Each box of a sand rover has a wall of two halves in 1.5 mm 5052 sheet, which meet at the outer end with a 0.4 mm upright gap. Something behind the gap must join them and keep sand out. Heights are from the ground, widths from the gap.

- Free inside height from the floor's lip at 174 to a bar at 387
- Navigation receiver, 75 g, hangs inside on four M4, 40 wide × 19 high, centred at 210.5
- On the front box only, a 115 g camera outside, on two M4 40 apart at 359
- Both units must be held by the two halves together
- One pattern for both boxes, four pieces a year
- Sealant may be used; vibration from driving

A flat strip covers the gap, so I cut it by laser from 2 mm 5052, the alloy of the sheet it joins. It is 212.8 mm long, which leaves 0.1 mm at the floor's lip and at the bar. Laid dry, it would let fine sand creep in, so it is bedded in sealant over its whole length, which also fills the 0.1 mm at both ends.

The waist is 26 mm wide. It takes six 3 mm rivets in two rows, 6 mm from the gap, almost two rivet diameters from each sheet's edge. Where receiver and camera sit, the strip widens to 56 mm, so their holes at ±20 keep 5.7 mm to the edge. Their screws clamp wall and strap together and so tie the halves there too.

Rivet holes are 3.5 mm, as the folded halves may lie a little off. All corners are rounded to 3 mm. The camera's holes stay unused, and covered by the wall, on the rear box.

CAD program (FreeCAD, mm):

```python
"""Seam strap."""

import FreeCAD as App
import Part
from FreeCAD import Vector

Z_FLOOR = 158
Z_RIM = 393
FLOOR_LIP = 16
BAR_H = 6
STRAP_T, STRAP_W, STRAP_WAIST = 2, 56, 26  # strap behind the outer seam
SEAM_FOOT, SEAM_TOP = Z_FLOOR + FLOOR_LIP + 0.1, Z_RIM - BAR_H - 0.1  # the seams are covered from the floor's lip to the edge bar
STRAP_RIVETS = [(x, z) for x in (-6, 6) for z in (250, 286, 322)]
RECEIVER_Z, RECEIVER_HOLES = 210.5, (40, 19)
CAMERA_Z = 359
CAMERA_SCREWS = 40
SHEET_PLAY = 0.4  # where folded pieces meet, one of the two holes is so much wider
CLEAR = {2.5: 2.9, 3: 3.4, 4: 4.5, 5: 5.5, 6: 6.6, 8: 9}


def corners(size, centre=(0, 0)):
    return [(centre[0] + i * size[0] / 2, centre[1] + j * size[1] / 2) for i in (-1, 1) for j in (-1, 1)]


def plate(width, height, y):
    """A plate of the strap's thickness, centred on (0, y)."""
    return Part.makeBox(width, height, STRAP_T, Vector(-width / 2, y - height / 2, 0))


def holes(points, d, depth):
    return [Part.makeCylinder(d / 2, depth, Vector(x, y, 0)) for x, y in points]


CAMERA_HOLES = [(e * CAMERA_SCREWS / 2, CAMERA_Z) for e in (1, -1)]


def make_seam_strap():
    """Its y is the height over the ground."""
    strap = plate(STRAP_WAIST, SEAM_TOP - SEAM_FOOT, (SEAM_FOOT + SEAM_TOP) / 2)
    strap = strap.multiFuse([
        plate(STRAP_W, 2 * RECEIVER_HOLES[1], RECEIVER_Z),
        plate(STRAP_W, 20, CAMERA_Z),
    ]).removeSplitter()
    upright = [e for e in strap.Edges if abs(e.Vertexes[0].Z - e.Vertexes[-1].Z) > STRAP_T / 2]
    strap = strap.makeFillet(3, upright)
    rivets = holes(STRAP_RIVETS, 3.1 + SHEET_PLAY, STRAP_T)
    screws = holes(corners(RECEIVER_HOLES, (0, RECEIVER_Z)) + CAMERA_HOLES, CLEAR[4], STRAP_T)
    return strap.cut(rivets + screws)


result = make_seam_strap()
Part.show(result)
```
